Grippers are changed often on this picking robot, and they bolt to the part described here. It links them to the output of the tool reducer above. Measure from the tool face upward; angles from x.

- Gripper side: ISO 9409-1-40-4-M6. Rim 50 h8, recess 25 mm and 6 mm deep, four M6 on a 40 mm circle from 45 degrees, 6 mm dowel at 0 degrees on the same circle.
- Reducer side: output face at 32 mm, 68 mm across, with a 40 mm recess 4 mm deep. Eight M4 threads on a 60 mm circle from 0 degrees, and a 4 mm dowel at 157.5 degrees.
- The M4 screws go in from below, with the gripper off.
- Load: 45 N m of tilt at the output face and 34 N m of torque.
- A mark at 67.5 degrees shows the zero position.
- Dry hall; 300 a year.

Frequent gripper changes wear threads, so this is C45 steel rather than aluminium. It is turned, because rim, recess and pilot must share one axis, then drilled from both faces.

The standard fixes the lower end. At the upper end a collar, 68 mm across and 5 mm thick, matches the reducer's output. A 39.96 mm pilot, 3 mm long, centres it and stops short of the recess's floor. The M4 heads sit on the collar outside the 50 mm rim, with 1.5 mm to spare, so a key reaches them straight from below.

Tilt loads the worst screw with 2 x 45/(8 x 0.030) = 375 N, which is light for an M4. The pressed dowel fixes the angle.

A 22 mm bore runs right through and saves weight. The M6 threads are 10 mm deep. A small notch in the collar's edge is the zero mark.

The model, in build123d:

```python
"""Tool flange. Its tool face is z = 0."""

import math
from build123d import *

PLATFORM_Z = 52
SPIGOT_PLAY = 0.04
WRIST_OUTPUT_D = 68
WRIST_OUTPUT_AT = -20
WRIST_OUTPUT_PCD = 60
WRIST_OUTPUT_BORE = 40
TOOL_D, TOOL_FACE = 50, -PLATFORM_Z  # 50 h8 of ISO 9409-1-40-4-M6
TOOL_PCD, TOOL_THREAD, TOOL_RECESS, TOOL_RECESS_H, TOOL_DOWEL = 40, 6, 25, 6, 6  # ISO 9409-1-40-4-M6
TOOL_COLLAR, TOOL_PILOT, TOOL_BORE, KEY_D = 5, 3, 22, 4
MARK_W = 1.5
MARK_TURN = 67.5
PITCH = {3: 0.5, 4: 0.7, 5: 0.8, 6: 1, 10: 1.5, 14: 2}
DOWEL_GRIP = {4: 0.01, 6: 0.02}
CLEAR = {3: 3.4, 4: 4.5, 5: 5.5, 6: 6.6}


def polar(radius, angle):
    return radius * math.cos(math.radians(angle)), radius * math.sin(math.radians(angle))


def ring(pcd, count, start=0):
    return [polar(pcd / 2, start + k * 360 / count) for k in range(count)]


TOOL_FIXING = ring(WRIST_OUTPUT_PCD, 8)
TOOL_KEY = polar(WRIST_OUTPUT_PCD / 2, 157.5)
TOOL_SCREWS = ring(TOOL_PCD, 4, 45)


def turned(*points):
    """A solid of revolution about z from (radius, z) corners; a third number rounds that corner."""
    with BuildPart() as part:
        with BuildSketch(Plane.XZ) as half:
            with BuildLine():
                Polyline(*[p[:2] for p in points], close=True)
            make_face()
            for r, z, radius in (p for p in points if len(p) > 2):
                fillet(half.vertices().sort_by_distance((r, z, 0))[0], radius)
        revolve(axis=Axis.Z)
    return part.part


def drilled(d, depth):
    """The room of a drilled hole, from z = 0 down, with the point of a 140 degree drill."""
    return turned((0, 0), (d / 2, 0), (d / 2, -depth), (0, -depth - d / 2 * math.tan(math.radians(20))))


def tapped(d, depth, drill_depth=None):
    """The room of a tapped hole: the thread, and the core hole beyond it."""
    core, end = (d - PITCH[d]) / 2, drill_depth or depth + 3 * PITCH[d]
    return turned((0, 0), (d / 2, 0), (d / 2, -depth), (core, -depth), (core, -end), (0, -end - core * math.tan(math.radians(20))))


seat, r, collar, pilot = WRIST_OUTPUT_AT - TOOL_FACE, TOOL_D / 2, WRIST_OUTPUT_D / 2, (WRIST_OUTPUT_BORE - SPIGOT_PLAY) / 2
top, under, recess, bore = seat + TOOL_PILOT, seat - TOOL_COLLAR, TOOL_RECESS / 2, TOOL_BORE / 2
with BuildPart() as flange:
    add(turned((bore, TOOL_RECESS_H), (recess, TOOL_RECESS_H), (recess, 0.5), (recess + 0.5, 0), (r - 0.5, 0), (r, 0.5), (r, under, 1), (collar, under), (collar, seat),
               (pilot, seat), (pilot, top - 0.5), (pilot - 0.5, top), (bore, top)))
    with Locations(Rot(180, 0, 0)):
        with Locations(*TOOL_SCREWS):
            add(tapped(TOOL_THREAD, 10), mode=Mode.SUBTRACT)
        with Locations((TOOL_PCD / 2, 0)):
            add(drilled(TOOL_DOWEL, 8), mode=Mode.SUBTRACT)
    for spots, d in ((TOOL_FIXING, CLEAR[4]), ([TOOL_KEY], KEY_D - DOWEL_GRIP[KEY_D]), ([polar(collar, MARK_TURN)], MARK_W)):
        with Locations(*spots):
            Hole(d / 2)

result = flange.part
```
